The lower leg of a six-legged robot joins a knee bracket to a rubber foot, and 30 are needed a year. From the knee's axis, the outer face of the bracket's web lies 30.5 mm down; over its rounded bends it measures 52 mm along the axis and 34 mm across. The web is 2.5 mm thick, has an 8 mm hole in its middle and takes M5 screws 14.5 mm either side of it along the axis. The foot's top face is centred 199 mm down and 3.7 mm inward, and its axis points 18 degrees inward. It has a socket 11 mm across and 7 mm deep, with a groove 12 mm across that starts 4 mm in. The floor pushes up with 75 N in a stumble, and the knee's drive can apply 5.3 N m, which the sole reacts 208 mm from the axis. Students knock it about indoors.

A drive torque of 5.3 N m over 208 mm is 25.5 N at the sole. Where the shank begins, 58 mm down, the moment is 25.5 N x 150 mm = 3.8 N m. An oval of 22.2 x 18.4 mm has a section modulus of 890 mm³, so the stress is 4.3 MPa. Solid ABS takes that easily if the layers run lengthwise, so the shin is printed lying down. It tapers to 15 mm round at the foot, and its centre line follows a 270 mm arc that ends at the foot's angle.

The head is 50 x 28 x 5.5 mm and lies on the bracket's web, with a 7.7 mm pilot in the middle hole. The screws go into M5 heat-set inserts. Their holes are 7.3 mm deep, more than the head's thickness, so the shank flares out behind them and closes them in. They're drilled to 6.4 mm after printing.

The tip is an 11 mm spigot with a 12 mm barb, over which the foot snaps.

CAD program (CadQuery, mm):

```python
"""Shin: x runs down from the knee's axis, y outward and z along the axis."""

from math import asin, cos, sin
import cadquery as cq

PRINT_PLAY = 0.3
INSERT_L = {2.5: 4, 3: 4, 5: 5.8}
INSERT_D = {2.5: 3.5, 3: 4, 5: 6.4}  # the holes that the heat-set inserts are sold for
DISC_D = 28
HINGE_T = 2.5
HINGE_REACH = 30.5
HINGE_W = DISC_D
SLOT_WEB = 14.5
WEB_BORE = 8
HEAD_L, HEAD_W, HEAD_T, HEAD_CORNER = 50, HINGE_W, 5.5, 3
BOW_R, BOW_AT, BOW = 270, 114, 10
FLARE = [(HINGE_REACH + HEAD_T, 25, 47), (38, 24.6, 39), (41, 24, 31), (45, 23.4, 24.6), (50, 22.8, 20.6), (58, 22.2, 18.4)]  # x, depth, width
SHANK = [FLARE[-1], (84, 21, 17.6), (112, 19.8, 16.8), (140, 18.4, 16.2), (170, 16.8, 15.6), (199, 15, 15)]
SPIGOT_D, SPIGOT_L, SHIN_DRILL = 11, 7, INSERT_L[5] + 1.5
BARB_D, BARB_AT, BARB_L = 12, 4, 0.7  # the foot snaps over the barb


def on_bow(x):
    """The plane square to the shin's centre line at x; its z points down the shin."""
    slope = asin((x - BOW_AT) / BOW_R)
    return cq.Plane((x, BOW - BOW_R * (1 - cos(slope)), 0), (sin(slope), cos(slope), 0), (cos(slope), -sin(slope), 0))


def section(row):
    """The ellipse of one row, upright in the flare and square to the bow in the shank."""
    x, depth, width = row
    plane = on_bow(x)
    if row in FLARE:
        plane = cq.Plane((x, plane.origin.y, 0), (0, 1, 0), (1, 0, 0))
    return cq.Workplane(plane).ellipse(depth / 2, width / 2).val()


def spigot():
    """The shin's tip, which fills the foot's socket."""
    barb = cq.Solid.makeCone(BARB_D / 2, SPIGOT_D / 2, BARB_L, cq.Vector(0, 0, BARB_AT))
    return (
        cq.Workplane("XY")
        .circle(SPIGOT_D / 2)
        .extrude(SPIGOT_L)
        .faces(">Z")
        .edges()
        .fillet(1.5)
        .union(cq.Workplane(obj=barb))
    )


tip = on_bow(SHANK[-1][0])
shin = (
    cq.Workplane("YZ", origin=(HINGE_REACH, 0, 0))
    .rect(HEAD_W, HEAD_L)
    .extrude(HEAD_T)
    .edges("|X")
    .fillet(HEAD_CORNER)
    .faces(">X")
    .edges()
    .chamfer(0.6)
)
for rows in (FLARE, SHANK):
    loft = cq.Solid.makeLoft([section(row) for row in rows])
    shin = shin.union(cq.Workplane(obj=loft))
shin = shin.union(cq.Workplane(obj=spigot().val().moved(cq.Location(tip))))

back = cq.Plane((HINGE_REACH, 0, 0), (0, 0, 1), (-1, 0, 0))
pilot = cq.Workplane(back).circle((WEB_BORE - PRINT_PLAY) / 2).extrude(HINGE_T - 0.5)  # pilot in the bracket's web
drill = (
    cq.Workplane("XZ")
    .polyline([
        (0, 0),
        (INSERT_D[5] / 2, 0),
        (INSERT_D[5] / 2, -SHIN_DRILL),
        (0, -SHIN_DRILL - 0.3 * INSERT_D[5]),
    ])
    .close()
    .revolve(360, (0, 0), (0, 1))
    .val()
)
holes = cq.Workplane(back).rarray(2 * SLOT_WEB, 1, 2, 1).eachpoint(lambda loc: drill.moved(loc), True)

result = shin.union(pilot).cut(holes).faces("<X").edges().chamfer(0.4)
```
